- Passes torque from a mixer's motor to its detachable head: peaks of 0.68 N m, and speeds up to 18,000 rpm, clockwise from above.
- Distances run down from the underside of the lower motor bearing, whose inner ring is 12.5 mm across. The outer ring stands still.
- Motor shaft: 7.99 mm across down to 4 mm, then M6 right-hand to 11 mm.
- Head shaft: 7.95 mm, starting at 12.5 mm, with a 3 × 14 mm cross pin of 304 at 21 mm. The shaft can lift, and must be stopped before it meets the motor's.
- The user pushes the head up blind, with the pin at any angle. Pin and coupling must engage before the head's thread catches, 8 mm from home.
- Room: 16.5 mm across; a circlip lies at 39.7 mm.
- Outside the sample. 1,000 a year.

The user cannot see the pin, so the coupling must find it. Its lower end has four ramps that meet in two points. A pin cannot rest on a point, so it slides into the 3.2 mm slot. At the bore the slot's flanks start 7.7 mm up; the pin is 9 mm in when the head's thread catches.

The slot ends 0.5 mm above the pin. A lifting shaft therefore stops 1 mm short of the motor's.

The upper end has an 8 mm bore to centre it on the motor shaft and an M6 right-hand thread, which drag tightens. It seats on the bearing. A 1 mm chamfer leaves a face 12 mm across, so it touches only the inner ring.

The body is 14 mm across, with 1.25 mm free all round, and 38 mm long, ending 1.7 mm above the circlip. The 8.5 mm lower bore clears the head shaft, so the coupling transmits torque without guiding it.

I turn it from 420, which is less apt than 304 to seize on the 304 pin, then mill the ramps and slot.

CAD program (CadQuery, mm):

```python
"""Coupling, with z upward from its lower end; the lower motor bearing's underside is at z = 38.

LOWER_BEARING_Z, MOTOR_END, MOTOR_PILOT_Z and COUPLING_Z are heights from a level 5 mm below that underside.
"""

from math import radians, sqrt, tan
import cadquery as cq

LOWER_BEARING_Z = 5
MOTOR_END, MOTOR_PILOT_Z = -6, 1
COUPLING_D, COUPLING_L, COUPLING_SLOT, COUPLING_SLOT_W, RAMP, RAMP_CUTTER = 14, 38, 19, 3.2, 0.75, 82
RAMP_ACROSS = sqrt(tan(radians(RAMP_CUTTER / 2)) ** -2 - RAMP ** 2)  # slopes along and across the slot, as a cone of that angle leaves them
COUPLING_Z = LOWER_BEARING_Z - COUPLING_L
COUPLING_THREAD = MOTOR_END - 0.5 - COUPLING_Z, MOTOR_PILOT_Z - 1 - COUPLING_Z

coupling = (
    cq.Workplane("XY")
    .circle(COUPLING_D / 2)
    .extrude(COUPLING_L)
    .faces(">Z").edges().chamfer(1)
    .faces("<Z").workplane().hole(8.5, COUPLING_THREAD[0])
    .faces(">Z").workplane().hole(8, COUPLING_L - COUPLING_THREAD[1])
    .faces(">Z").workplane().hole(6)
)

# four of these meet in two points, off which the pin slides into the slot
below_ramp = (
    cq.Workplane(cq.Plane(origin=(0, COUPLING_D / 2, 0), normal=(RAMP, -RAMP_ACROSS, -1)))
    .rect(4 * COUPLING_D, 4 * COUPLING_D)
    .extrude(COUPLING_L)
)
ramp = (
    cq.Workplane("XY")
    .box(COUPLING_D, COUPLING_D, COUPLING_SLOT, centered=False)
    .intersect(below_ramp)
    .mirror("YZ", union=True)
    .mirror("XZ", union=True)
)
slot = cq.Workplane("XY").box(COUPLING_D, COUPLING_SLOT_W, COUPLING_SLOT, centered=(True, True, False))

result = coupling.cut(ramp).cut(slot)
```
